This is the lower deck of a small ducted quadcopter; it carries motors, boards and posts. 300 a year. Datum: centre of the deck, x right, y to the rear.

- Four motors at (±66.5, ±50.5): 17.4 mm base, four M2 on a 12 mm circle, shaft end below the base. Screws are 5 mm long; the threads are 3 mm deep.
- Each motor stands inside a duct 80.9 mm outside, which passes down through the deck and ends level with its underside. Three notches in the duct's foot, 9.4 mm wide, 4.2 mm high and 120 degrees apart, leave room for the motor's supports and leads; one faces inward, 30 degrees off the x axis. Air must flow freely. Motor leads run toward the centre.
- 5 mm posts with M3 screws at (±66.5, ±93.8), (±104, ±28.9), (±14.3, -90.5), (±14, 90.5) and (0, -25.5).
- Boards: 30.5 mm square, M3, and 20 mm square, M2, at the centre; 20 mm square, M2, at (0, 51).
- Two upright plates, 2 mm thick, with tabs 8.4 mm long at (±10.5, -83).
- A camera lens looks out at the nose.
- Thrust up to 7 N a motor. Bare solder pads lie above the deck.

The solder pads call for an insulator, so I rout the deck from 2 mm phenolic laminate. That thickness also brings the 5 mm motor screws flush with the end of their 3 mm threads.

Each motor gets a 19 mm hub on three spokes, 6 mm wide. One points inward and carries the leads; the other two end at posts, where the screws clamp their roots. At 7 N a spoke sees 2.3 x 31.2 / 2 = 36 N mm, or 9 MPa. A fourth spoke would block more air and, with no notch for it, run into the duct's wall.

The rings have an 81.4 mm bore, 0.25 mm clear of the duct all round, and are 5.3 mm wide to seat the 5 mm posts. A central spine joins them, with windows between the mounting holes and a notch for the lens. The tab slots are 2.2 mm wide with drilled corners, so square tabs go fully home.

The model, in CadQuery:

```python
"""Bottom plate."""

from math import acos, atan2, cos, degrees, hypot, radians, sin, sqrt
import cadquery as cq

ROTOR_X, ROTOR_Y = 66.5, 50.5  # 167 across the diagonal
BOTTOM_T = 2
QUARTERS = {"front left": (-1, -1), "front right": (1, -1), "rear left": (-1, 1), "rear right": (1, 1)}
M2_HOLE, M3_HOLE = 2.2, 3.2
RING_R, RING_BORE = 46, 81.4
SPINE_HALF, SPINE_END, END_R = 17.7, 95.5, 3
NECK_R, WAIST_R = 8.5, 8  # blends from spine to ring, and from ring to ring
FLANK_X, FLANK_R, FLANK_BLEND = 23.2, 21, 3  # the spine's edge in the side openings
NOSE_NOTCH_W, NOSE_NOTCH_Y, NOSE_NOTCH_R = 18.6, -86.3, 6.3
WINDOW_R = 1.3
POST_D = 5
TAIL_POST_X, END_POST_Y, MIDDLE_POST_Y, RING_POST_R = 14, 90.5, 25.5, 43.3
NOSE_POST_GAP = 0.3  # the camera's side plates go down between the nose posts, clear of the knurl's raised crests
SPOKE_W, SPOKE_BLEND, INWARD = 6, 1.5, 30  # the inward spoke lies 30 degrees off the cross axis
HUB_D, HUB_RELIEF, MOTOR_PCD = 19, 5.5, 12  # 15xx motor base: four M2 on a 12 mm circle
STACK_PITCH, MINI_PITCH, BAY_Y = 30.5, 20, 51  # the standard board squares
MIDDLE_WINDOW, BAY_WINDOW = 13, (15, 13)
END_WINDOW, END_WINDOW_Y = (14, 13), -71
SIDE_WINDOW = [(7, 20.5), (11, 20.5), (17.5, 29), (15, 32), (7, 29.5)]
SIDE_T = 2
TAB_L = 8.4
TAB_Y = -83
TAB_RELIEF = 1.3
TAB_SLOT = (SIDE_T + 0.2, TAB_L + 0.05)  # the width takes up the scatter of sheet and camera
CAMERA_W = 19


def polar(r, angle, centre=(0, 0)):
    return (centre[0] + r * cos(radians(angle)), centre[1] + r * sin(radians(angle)))


def toward(a, b, r):
    """The point r from a on the way to b."""
    return polar(r, degrees(atan2(b[1] - a[1], b[0] - a[0])), a)


def square(pitch, y=0):
    return [(sx * pitch / 2, y + sy * pitch / 2) for sx, sy in QUARTERS.values()]


def inward(sx, sy):
    """The direction of a rotor's inward spoke."""
    return degrees(atan2(-sy * sin(radians(INWARD)), -sx * cos(radians(INWARD))))


ROTORS = [cq.Location((sx * ROTOR_X, sy * ROTOR_Y, 0), (0, 0, 1), inward(sx, sy)) for sx, sy in QUARTERS.values()]
OUTER_SPOKES = (120, 240)


def round_rotors(r, angles):
    return [(rotor * cq.Location((*polar(r, a), 0))).toTuple()[0][:2] for rotor in ROTORS for a in angles]


RING_POSTS = round_rotors(RING_POST_R, OUTER_SPOKES)
MOTOR_HOLES = round_rotors(MOTOR_PCD / 2, (45, 135, 225, 315))
SIDE_X = (CAMERA_W + SIDE_T) / 2
NOSE_POST_X = SIDE_X + (SIDE_T + POST_D) / 2 + NOSE_POST_GAP
NOSE_POSTS = [(s * NOSE_POST_X, -END_POST_Y) for s in (-1, 1)]
TAIL_POSTS = [(s * TAIL_POST_X, END_POST_Y) for s in (-1, 1)]
BODY_POSTS = [*NOSE_POSTS, *TAIL_POSTS, (0, -MIDDLE_POST_Y)]
FRAME_HOLES = [*RING_POSTS, *BODY_POSTS, (0, MIDDLE_POST_Y)]  # the rear middle post is left out for the capacitor
TAB_RELIEFS = [(s * SIDE_X + i * TAB_SLOT[0] / 2, TAB_Y + k * (TAB_SLOT[1] - TAB_RELIEF + 0.2) / 2) for s in (-1, 1) for i in (-1, 1) for k in (-1, 1)]


def rounded(width, height, r):
    """A rectangle with round corners."""
    return cq.Sketch().rect(width, height).vertices().fillet(r)


def window(corners):
    """A window with round corners and its mirror images."""
    return (
        cq.Workplane("XY")
        .polyline(corners)
        .close()
        .extrude(BOTTOM_T)
        .edges("|Z")
        .fillet(WINDOW_R)
        .mirror("YZ", union=True)
        .mirror("XZ", union=True)
    )


def plate_outline():
    """Spine and four rings, with the side openings and the notch for the lens."""
    rotor = (ROTOR_X, ROTOR_Y)
    neck = (SPINE_HALF + NECK_R, ROTOR_Y + sqrt((RING_R + NECK_R) ** 2 - (ROTOR_X - SPINE_HALF - NECK_R) ** 2))
    waist = sqrt((RING_R + WAIST_R) ** 2 - ROTOR_Y**2)
    flank = (FLANK_X + FLANK_R, 0)
    apart = hypot(ROTOR_X - flank[0], ROTOR_Y)
    corner = polar(FLANK_R, degrees(atan2(ROTOR_Y, ROTOR_X - flank[0]) + acos((FLANK_R**2 + apart**2 - RING_R**2) / (2 * FLANK_R * apart))), flank)
    at_neck, outer, inner = (toward(rotor, c, RING_R) for c in (neck, (ROTOR_X + waist, 0), (ROTOR_X - waist, 0)))

    def at_corner(edge):
        c = edge.Center()
        return hypot(abs(c.x) - corner[0], abs(c.y) - corner[1]) < 0.1

    def at_spine_end(edge):
        c = edge.Center()
        return abs(c.y) > SPINE_END - 0.1 and abs(c.x) > 1

    return (
        cq.Workplane("XY")
        .moveTo(FLANK_X, 0)
        .lineTo(0, 0)
        .lineTo(0, SPINE_END)
        .lineTo(SPINE_HALF, SPINE_END)
        .lineTo(SPINE_HALF, neck[1])
        .radiusArc(at_neck, -NECK_R)
        .threePointArc(polar(RING_R, 0, rotor), outer)
        .radiusArc((ROTOR_X + waist - WAIST_R, 0), -WAIST_R)
        .lineTo(ROTOR_X - waist + WAIST_R, 0)
        .radiusArc(inner, -WAIST_R)
        .radiusArc(corner, RING_R)
        .radiusArc((FLANK_X, 0), -FLANK_R)
        .close()
        .extrude(BOTTOM_T)
        .mirror("YZ", union=True)
        .mirror("XZ", union=True)
        .pushPoints([(0, NOSE_NOTCH_Y - NOSE_NOTCH_W)])
        .placeSketch(rounded(NOSE_NOTCH_W, 2 * NOSE_NOTCH_W, NOSE_NOTCH_R))
        .cutBlind(BOTTOM_T)
        .edges("|Z")
        .filter(at_corner)
        .fillet(FLANK_BLEND)
        .edges("|Z")
        .filter(at_spine_end)
        .fillet(END_R - 0.2)
    )


def rotor_opening():
    """The three sectors between a hub's spokes."""
    spokes = (
        cq.Workplane("XY")
        .polarArray(RING_BORE / 2 + SPOKE_W, 0, 360, 3)
        .rect(RING_BORE, SPOKE_W)
        .extrude(BOTTOM_T)
    )
    return (
        cq.Workplane("XY")
        .circle(RING_BORE / 2)
        .circle(HUB_D / 2)
        .extrude(BOTTOM_T)
        .cut(spokes)
        .edges("|Z")
        .fillet(SPOKE_BLEND)
    )


plate = plate_outline().cut(window(SIDE_WINDOW))

opening = rotor_opening().val()
for rotor in ROTORS:
    plate = plate.cut(cq.Workplane(obj=opening.moved(rotor)))

# The side plates' slots, with drilled corners
plate = (
    plate.pushPoints([(-SIDE_X, TAB_Y), (SIDE_X, TAB_Y)])
    .rect(*TAB_SLOT)
    .cutBlind(BOTTOM_T)
    .pushPoints(TAB_RELIEFS)
    .circle(TAB_RELIEF / 2)
    .cutBlind(BOTTOM_T)
)

# Windows along the spine
plate = (
    plate.pushPoints([(0, 0)])
    .placeSketch(rounded(MIDDLE_WINDOW, MIDDLE_WINDOW, END_R))
    .cutBlind(BOTTOM_T)
    .pushPoints([(0, -BAY_Y), (0, BAY_Y)])
    .placeSketch(rounded(*BAY_WINDOW, END_R))
    .cutBlind(BOTTOM_T)
    .pushPoints([(0, END_WINDOW_Y)])
    .placeSketch(rounded(*END_WINDOW, END_R))
    .cutBlind(BOTTOM_T)
)

# Round holes
plate = (
    plate.pushPoints([(sx * ROTOR_X, sy * ROTOR_Y) for sx, sy in QUARTERS.values()])
    .circle(HUB_RELIEF / 2)
    .cutBlind(BOTTOM_T)
    .pushPoints([*FRAME_HOLES, *square(STACK_PITCH)])
    .circle(M3_HOLE / 2)
    .cutBlind(BOTTOM_T)
    .pushPoints([*MOTOR_HOLES, *square(MINI_PITCH), *square(MINI_PITCH, BAY_Y)])
    .circle(M2_HOLE / 2)
    .cutBlind(BOTTOM_T)
)

result = plate
```
